Inside a prosthetic finger a doubled cord, two strands of 0.8 mm side by side, leaves the first segment over a small roller on its way to bend the fingertip. The roller turns on a fixed steel pin, a coiled spring pin ISO 8750 of 1 mm nominal size that measures 1.05 to 1.15 mm where no hole squeezes it, in a window 4.2 mm wide, with 3.6 mm of diameter free round the pin; the cord pulls with up to an estimated 250 N and bends over it by up to about 4° as the fingertip folds. It runs dry, without service, and 2,000 a year are wanted.

A 4° bend at 250 N presses the roller with 2 x 250 x sin 2° = 17 N. On a 1 mm pin and 3.8 mm of length that is under 5 MPa, which acetal bears at this slow, short movement. It also slides on steel without grease, which would collect lint here.

Rollers this small come straight off a bar lathe, so 2,000 a year need no mould.

The ends are 2.5 mm across and the waist is 2.1 mm. The hollow keeps both strands in the middle, away from the window's sides. The length of 3.8 mm leaves 0.2 mm at each end. The bore is 1.2 mm, because between its holes the coiled pin can spring open to 1.15 mm: that is 0.05 mm more than a bore of 1.1 mm, and would grip the roller. At 1.2 mm at least 0.05 mm of play is left. The wall at the waist is 0.45 mm.

The part in FreeCAD (millimetres):

```python
"""Roller."""

import FreeCAD as App
import Part
from FreeCAD import Vector

ROLLER_D = 2.5
ROLLER_WAIST = 2.1
ROLLER_L = 3.8
PIN_D = 1

hole_r = PIN_D / 2 + 0.1  # the coiled pin opens to as much as 1.15 mm between its holes

top = Vector(ROLLER_D / 2, 0, ROLLER_L / 2)
bottom = Vector(ROLLER_D / 2, 0, -ROLLER_L / 2)
sides = Part.makePolygon([top, Vector(hole_r, 0, ROLLER_L / 2), Vector(hole_r, 0, -ROLLER_L / 2), bottom])
waist = Part.Arc(bottom, Vector(ROLLER_WAIST / 2, 0, 0), top).toShape()
profile = Part.Face(Part.Wire(sides.Edges + [waist]))
roller = profile.revolve(Vector(0, 0, 0), Vector(0, 0, 1), 360)

result = roller
Part.show(result)
```
